Each folding arm of a 130 g quadcopter must click firmly open and folded, and this part does the clicking. The arm's eye, radius 5 mm about the hinge axis, has two notches 1 mm deep and 1.6 mm wide at the skin, their sides flared 15°. From one fixed click point on the eye, the notch in use lies 7° ahead with the arm on its open stop and 2° ahead on its folded stop, counted in the folding direction. Two shoulders fold clockwise and two anticlockwise. Along the tangent, the shoulder can support the part from behind 12.5 mm back from the click point and from in front 19.5 mm back, with ribs set to suit; it has 7.2 mm of height. The part goes in from above, after the arm. It must resist 6 mN·m from the motor, and let go near 100 mN·m open and a little less folded. We need 800,000 a year.

A preloaded spring that clicks thousands of times without metal suggests acetal, moulded in one piece. The leaf is 1.6 mm thick and 7 mm high. It bends over the support 12.5 mm from its nose, and its 7 mm tail bears on the support in front. Lifting the nose 1.1 mm strains it by 1.5 × 1.6 × 1.1 / (12.5 × 19.5) = 1.1%, which acetal bears repeatedly.

The 1.3 mm nose has two flanks. A steep one of 68° bears on the notch with the arm open, and a shallow one of 30° with the arm folded, so each pushes the arm toward its stop. The release torques are estimates to be tested.

A hook at the tail, 3.4 mm deep, keeps the leaf from sliding lengthwise between the ribs. Bevels of 0.8 mm at both ends of the nose lead it past the eye when it is pushed in. Because the leaf is the same above and below its middle, turning it over serves the opposite shoulders.

CAD program (build123d, mm):

```python
"""Detent leaf."""

import math
from functools import cache
from build123d import *

LEAF_L = 12.5
LEAF_TAIL = 7
LEAF_T = 1.6
LEAF_H = 7
LEAF_HOOK = 3.4
LEAF_NOSE = 1.3
OPEN_FLANK, FOLDED_FLANK, LEAF_LEAD_IN = 68, 30, 0.8


def slope(degrees):
    return math.tan(math.radians(degrees))


@cache
def make_detent_leaf():
    """Drawn relaxed, for an arm that folds anticlockwise seen from above; turned over, it serves the others. The steep flank holds the arm open, the shallow one folded.
    The origin is at mid-height on the front face, level with the support from behind, 12.5 back from the click point; x points to the nose, y to the eye"""
    land, end = 0.15, -LEAF_TAIL
    tip = LEAF_L + land + LEAF_NOSE
    with BuildPart() as leaf:
        with BuildSketch():
            Polygon((end, 0), (end, -LEAF_HOOK), (end + LEAF_T, -LEAF_HOOK), (end + LEAF_T, -LEAF_T), (LEAF_L - 3, -LEAF_T), (LEAF_L + 0.5, -0.9), (tip, -0.25), (tip, LEAF_NOSE * (1 - slope(FOLDED_FLANK))),
                    (LEAF_L + land, LEAF_NOSE), (LEAF_L - land, LEAF_NOSE), (LEAF_L - land - LEAF_NOSE / slope(OPEN_FLANK), 0), align=None)
        extrude(amount=LEAF_H / 2, both=True)
        with BuildSketch(Plane.YZ):  # the nose's ends lead it in past the eye
            Polygon((LEAF_NOSE - LEAF_LEAD_IN, LEAF_H / 2), (LEAF_NOSE, LEAF_H / 2 - LEAF_LEAD_IN), (LEAF_NOSE, LEAF_H / 2), align=None)
            mirror(about=Plane.XZ)
        extrude(amount=tip, mode=Mode.SUBTRACT)
    return leaf.part


result = make_detent_leaf()
```
